Oily steel strip clings to the tools of a stamping die, and a small sprung pin is wanted that pushes it 3 mm off the face and goes back flush when the strip is clamped. Each pin works in a 6 mm reamed hole in hardened tool steel, which opens behind into an 8.5 mm pocket whose depth may suit the pin; the pocket is closed after assembly, and its spring seat lies 19 mm behind the face. The spring has 0.8 mm wire, 7.5 mm outside diameter, five working coils and a free length of 16 mm, and is 12 mm long with the pin out; at 40 strokes a minute the pins should last a million strokes, and 18 are fitted in the one die built each year.

The spring takes 12 of the 19 mm behind the face, which leaves 7 mm for the pin's head and its guide. I give 3 mm to the head and 4 mm to the guide. With 3 mm standing out, the pin is 10 mm long, and a 3 mm push brings it flush.

The head is 8 mm across. It covers the 7.5 mm spring, passes down the 8.5 mm pocket and cannot follow the shank through the 6 mm hole. The spring gives 80,000 x 0.8⁴ / (8 x 6.7³ x 5) = 2.7 N/mm, or 11 N with the pin out and 19 N with it flush.

The shank is 5.9 mm. Its 0.1 mm of play lets it slide freely, and it has nothing to locate. A 0.5 mm chamfer blunts the end that meets the strip.

The pin slides in a hard bore, so it is bearing steel, turned, hardened and ground.

The part in build123d (millimetres):

```python
"""Short ejector."""

from build123d import *

TRAVEL = 14
RESERVE = 4  # left behind the strippers at the bottom of the stroke, for sharpening, thick strip or a slug
GAP = TRAVEL + RESERVE
SHOE_T = 45
EDGE = 1
RISER_T, BACKING_T, PUNCH_PLATE_T = 31, 12, 28  # division of the stacks
STRIPPER_T, PAD_T = 31, 30
FORM_BACKING_Z = SHOE_T
FORM_PLATE_Z = FORM_BACKING_Z + BACKING_T
FORM_PUNCH_Z = FORM_PLATE_Z + PUNCH_PLATE_T
CARRIER_Z = FORM_PUNCH_Z + GAP
PAD_Z = CARRIER_Z + STRIPPER_T
CUT_BACKING_Z = SHOE_T + RISER_T
CUT_PLATE_Z = CUT_BACKING_Z + BACKING_T
STRIPPER_Z = CUT_PLATE_Z + PUNCH_PLATE_T + GAP
FACE_Z = PAD_Z + PAD_T
EJECTOR_PLAY = 0.1
EJECTOR_D = 6
EJECTOR_HEAD_D = 8
EJECTOR_HEAD_T = 3
EJECTOR_TRAVEL = 3
EJECTOR_SPRING = {"wire": 0.8, "outer": 7.5, "active_coils": 5, "free_length": 16, "fitted_length": 12}
EJECTOR_PLUG, PLUG_SINK = 10, 1  # screw plugs, one diameter long, below the cutting stripper's back
PLUG_Z = STRIPPER_Z + PLUG_SINK
EJECTOR_Z = PLUG_Z + EJECTOR_PLUG


def headed(head_d, head_t, d):
    return [(head_d, 0), (head_d, head_t), (d, head_t)]


def ejector_steps(thickness):
    length, d = thickness - EJECTOR_SPRING["fitted_length"] + EJECTOR_TRAVEL, EJECTOR_D - EJECTOR_PLAY
    return headed(EJECTOR_HEAD_D, EJECTOR_HEAD_T, d) + [(d, length - EDGE / 2), (d - EDGE, length)]


thickness = FACE_Z - EJECTOR_Z
steps = ejector_steps(thickness)

with BuildPart() as piece:
    with BuildSketch(Plane.XZ):
        Polygon((0, 0), *[(d / 2, z) for d, z in steps], (0, steps[-1][1]), align=None)
    revolve(axis=Axis.Z)

result = piece.part
```
